- Job: closes a delivery robot's chassis below and in front, and carries the battery.
- Datum: floor under the drive axle; y forward, z up, in mm.
- Chassis underside, this part included, at z 47, from y −101 to 431; its front then leans forward 24 degrees. M5 threads at x ±155: y −50, 170 and 380 below, and 100 up the front.
- Battery: 5 kg, 150 wide, y −50 to 224, slides in from behind.
- A strap over it has M5 threads at x ±93, y 55 and 200.
- Deck above: a sponge under it, 284 long across the robot and 12 wide, at y 555, its lower face at z 322.
- Chassis sides: inner faces at x ±173.
- Electronics: in a tray between the sides, open above, y 296 to 490, its rim at z 246.
- Cables run forward at x −33 to 33, z 289 to 316.
- Casters ahead throw water at the front.
- Made 30 times a year.

Floor and front wall keep out the same spray, so I make them from one sheet with a single bend and no joint at the lowest corner. It is 3 mm 5052, 340 mm wide, laser-cut, folded and powder-coated.

The wall is 304 mm long up the slope. Its top reaches z 325, about 3 mm into the sponge, which closes the gap from the notch out to x ±142 without a flange or screws under the deck. Narrow slits stay open over the wall's last 28 mm at each end, and 3 mm wide between the wall and the chassis sides.

A notch 76 mm wide and 48 deep lets the cables through. Its floor is at about z 281, 8 mm below the lowest lead, and its corners are rounded at 6 mm. Below the sponge it stays open, 76 by about 41 mm. It lies between the casters' tracks, but some spray can still get in there and at the slits. The floor's drains let out only what reaches the floor: the electronics tray begins about 40 mm behind the notch, and its rim is 35 mm below the notch's floor, so spray can land in it. As drawn, the notch is therefore too open. It must be closed with sponge, glued to the back of the wall and reaching up to the deck, with a slit from above for each cable so that the pan still comes off downward.

The battery slides straight on the floor. Two 8 mm drains lie on the centre line at y −80 and 400, outside the battery's length, so it can't cover them. All screw holes are 5.5 mm.

The part in CadQuery (millimetres):

```python
"""Belly pan. Its underside lies on z = 0, which is 47 above the floor; x and y are the robot's."""

import math
import cadquery as cq

CLEAR = {3: 3.4, 4: 4.5, 5: 5.5, 6: 6.6, 10: 11}  # clearance holes, ISO 273


def tan(degrees):
    return math.tan(math.radians(degrees))


DRAIN_D = 8
SHEET = 3
THIN = 2
REAR_Y = -101
FRONT_Y = 431
FRONT_LEAN = 24
FLANGE_X = 155
PANEL_HALF = 170
PAN_SCREWS = (-50, 170, 380)
PAN_WALL = 304
PAN_WALL_SCREW = 100
PAN_NOTCH, PAN_DRAINS = (76, 48), [(0, -80), (0, 400)]  # the leads to the nose pass the wall between the casters' tracks
BATTERY = (150, 274, 110)
BATTERY_PLAY = (1, 0.6)
STRAP_HOLE = 15
STRAP_FIXINGS = (55, 200)

STRAP_SPAN = BATTERY[0] / 2 + BATTERY_PLAY[0]
STRAP_X = STRAP_SPAN + THIN + STRAP_HOLE
STRAP_SCREWS = [(side * STRAP_X, y) for y in STRAP_FIXINGS for side in (1, -1)]


def make_belly_pan():
    # Closes the chassis below and ahead, and the battery slides on it
    angle = 90 - FRONT_LEAN
    inner, outer = SHEET, 2 * SHEET  # bend radii
    rear, bend = REAR_Y + SHEET + 1, FRONT_Y - outer * tan(angle / 2)
    leg = PAN_WALL - outer * tan(angle / 2)

    def on_bend(r, turn):
        turn = math.radians(turn)
        return bend + r * math.sin(turn), outer - r * math.cos(turn)

    pan = (
        cq.Workplane("YZ")
        .moveTo(rear, 0)
        .lineTo(bend, 0)
        .threePointArc(on_bend(outer, angle / 2), on_bend(outer, angle))
        .polarLine(leg, angle)
        .polarLine(SHEET, angle + 90)
        .lineTo(*on_bend(inner, angle))
        .threePointArc(on_bend(inner, angle / 2), (bend, SHEET))
        .lineTo(rear, SHEET)
        .close()
        .extrude(PANEL_HALF, both=True)
    )

    # Holes in the floor
    screws = [(side * FLANGE_X, y) for side in (1, -1) for y in PAN_SCREWS] + STRAP_SCREWS
    floor = cq.Workplane("XY", origin=(0, 0, -1))
    pan = pan.cut(floor.pushPoints(screws).circle(CLEAR[5] / 2).extrude(SHEET + 2))
    pan = pan.cut(floor.pushPoints(PAN_DRAINS).circle(DRAIN_D / 2).extrude(SHEET + 2))

    # The wall's outer face, with y up the slope from the floor and z inward
    lean = math.radians(FRONT_LEAN)
    wall = cq.Plane(origin=(0, FRONT_Y, 0), xDir=(1, 0, 0), normal=(0, -math.cos(lean), math.sin(lean)))
    wall_screws = [(side * FLANGE_X, PAN_WALL_SCREW) for side in (1, -1)]
    pan = pan.cut(cq.Workplane(wall).pushPoints(wall_screws).circle(CLEAR[5] / 2).extrude(SHEET + 1, both=True))

    notch = (
        cq.Workplane(wall)
        .center(0, PAN_WALL)
        .box(PAN_NOTCH[0], 2 * PAN_NOTCH[1], 2 * (SHEET + 1))
        .edges(cq.selectors.ParallelDirSelector(wall.zDir))
        .fillet(6)
    )
    return pan.cut(notch)


result = make_belly_pan()
```
